A chiller is filled through a steel neck that comes up through the lid. This ring dresses the opening and keeps spilled coolant out of the case. The lid must lift off with the ring on it, while the neck stays behind.

Datum: the lid's top face, on the neck's axis.
- Lid: 1 mm stainless; its hole is yours to choose.
- Neck: 52 mm outside, ending at +5. It carries an O-ring of 50 x 1.5 in a groove with a 50 mm floor, between +1 and +3.
- Filler cap: 61 mm across, resting on the neck's end.
- A 1 mm rubber gasket may lie on the lid.
- Foam below starts at −10.5.

The neck can be at −40 °C. Ethanol and glycol get spilled here, and the ring is in plain view. 600 a year.

The ring touches a neck at −40 °C and a lid that people touch, so it should conduct badly. Black acetal does, resists both coolants and slides well on an O-ring. It is turned from tube.

The bore is 52.4 mm. Over the 50 mm groove floor that leaves 1.2 mm for the 1.5 mm O-ring, a 20% squeeze. A taper at the lower mouth leads the bore over the ring when the lid goes on.

Above the lid is an 80 mm flange that ends level with the neck, at +5. Its underside lies at +0.8 once the nut has pressed the gasket from 1 to 0.8 mm.

Below, a 60 mm spigot with an M60 x 1.5 thread takes a nut that clamps ring, gasket and lid together. The spigot ends at −8, 2.5 mm above the foam. A thread relief under the flange leaves a 2.7 mm wall.

The part in CadQuery (millimetres):

```python
"""Fill collar. Its nut clamps it and the gasket to the lid; it slides over the neck's O-ring."""

import cadquery as cq

COLLAR_D = 80
COLLAR_T = 5
COLLAR_SPIGOT = 60
COLLAR_DROP = 8
COLLAR_BORE = 52.4
GASKET_GAP = 0.8

RELIEF_W = 2.5
COLLAR_UNDER = [(COLLAR_SPIGOT / 2 - 1, -COLLAR_DROP), (COLLAR_SPIGOT / 2, 1 - COLLAR_DROP), (COLLAR_SPIGOT / 2, GASKET_GAP), (COLLAR_D / 2, GASKET_GAP)]
COLLAR_RELIEF_D, COLLAR_RELIEF = COLLAR_SPIGOT - 2.2, GASKET_GAP - RELIEF_W
COLLAR_MOUTH = [(COLLAR_BORE / 2 + 0.5, -COLLAR_DROP), (COLLAR_BORE / 2, 1.5 - COLLAR_DROP)]

collar = (
    cq.Workplane("XZ")
    .polyline([*COLLAR_UNDER, (COLLAR_D / 2, COLLAR_T), (COLLAR_BORE / 2, COLLAR_T), *COLLAR_MOUTH[::-1]])
    .close()
    .revolve(360, (0, 0, 0), (0, 1, 0))
    .faces(">Z")
    .edges(cq.selectors.RadiusNthSelector(-1))
    .fillet(1.5)
)

relief = (
    cq.Workplane("XY", origin=(0, 0, COLLAR_RELIEF))
    .circle(COLLAR_D / 2)
    .circle(COLLAR_RELIEF_D / 2)
    .extrude(RELIEF_W)
)

result = collar.cut(relief)
```
